Twelve stator coils have to be linked into three phases and a star point, without a nest of hand-tied wires. Datum: stator axis, angles anticlockwise from the right, seen from the rear.

- The part rests on a round plastic rim, radius 48 to 49.4. Three tabs on it, 3 wide and 2.5 high, stand at 45°, 195° and 285°.
- 24 coil ends of 1.06 mm wire stand 3 mm above the rim. Each pair is 43.5 out along its tooth and 4 to either side; teeth are every 30° from 0°.
- Phase leads of 1.5 mm² join at radius 44, at 108°, 138° and 168°.
- A sensor sleeve, 3.7 across, passes at radius 45, 75°.
- A bearing hub, 58 across, fills the middle; the case bore is 104.

7 A continuous, 28 A peak, up to 140 °C. Build 400 a year.

A printed board puts every link in copper and turns the wiring into 27 solder joints. FR4 of a high-temperature grade suits the heat.

The ring runs from 63 to 99.2 across. That clears the hub by 2.5 mm all round and covers the rim, and it leaves 18 mm of width for broad tracks.

At 1.6 mm thick it lets the coil ends stand 1.4 mm proud for soldering. Their holes are 1.4, so that 24 wires can be threaded at once. The phase holes are 1.7, and the sleeve passes a 3.8 hole.

Three edge notches, 3.4 wide, drop over the tabs with 0.2 mm on each side. Since the tabs are unevenly spaced, the board cannot go on turned by a tooth, which would join the wrong coils.

CAD program (CadQuery, mm):

```python
"""Winding board."""

from math import atan2, cos, degrees, hypot, radians, sin
import cadquery as cq

BREAK = 0.5
TEETH = 12
INSULATOR_D = 99.2
TAB_ANGLES = (45, 195, 285)
COIL_END_AT = 43.5
COIL_END_APART = 8
BOARD_T, BOARD_INSIDE_D, BOARD_NOTCH_W, BOARD_NOTCH_FLOOR, COIL_HOLE_D = 1.6, 63, 3.4, 47.3, 1.4
PHASE_PAD_R, PHASE_PAD_ANGLES, PHASE_HOLE_D = 44, (108, 138, 168), 1.7
SLEEVE_R = 45
SLEEVE_ANGLE = 75
SLEEVE_HOLE_D = 3.8


def polar(r, angle):
    return r * cos(radians(angle)), r * sin(radians(angle))


board = cq.Workplane("XY").circle(INSULATOR_D / 2).circle(BOARD_INSIDE_D / 2).extrude(BOARD_T)

notch = (
    cq.Workplane("XY")
    .box(2 * BOARD_NOTCH_W, BOARD_NOTCH_W, BOARD_T, centered=(False, True, False))
    .edges("|Z")
    .fillet(BREAK)
    .translate((BOARD_NOTCH_FLOOR, 0, 0))
)
for angle in TAB_ANGLES:
    board = board.cut(notch.rotate((0, 0, 0), (0, 0, 1), angle))

coil_hole_r = hypot(COIL_END_AT, COIL_END_APART / 2)
coil_hole_angle = degrees(atan2(COIL_END_APART / 2, COIL_END_AT))
for start in (-coil_hole_angle, coil_hole_angle):
    board = board.polarArray(coil_hole_r, start, 360, TEETH).circle(COIL_HOLE_D / 2).cutThruAll()

board = (
    board.pushPoints([polar(PHASE_PAD_R, angle) for angle in PHASE_PAD_ANGLES])
    .circle(PHASE_HOLE_D / 2)
    .cutThruAll()
    .pushPoints([polar(SLEEVE_R, SLEEVE_ANGLE)])
    .circle(SLEEVE_HOLE_D / 2)
    .cutThruAll()
)

result = board
```
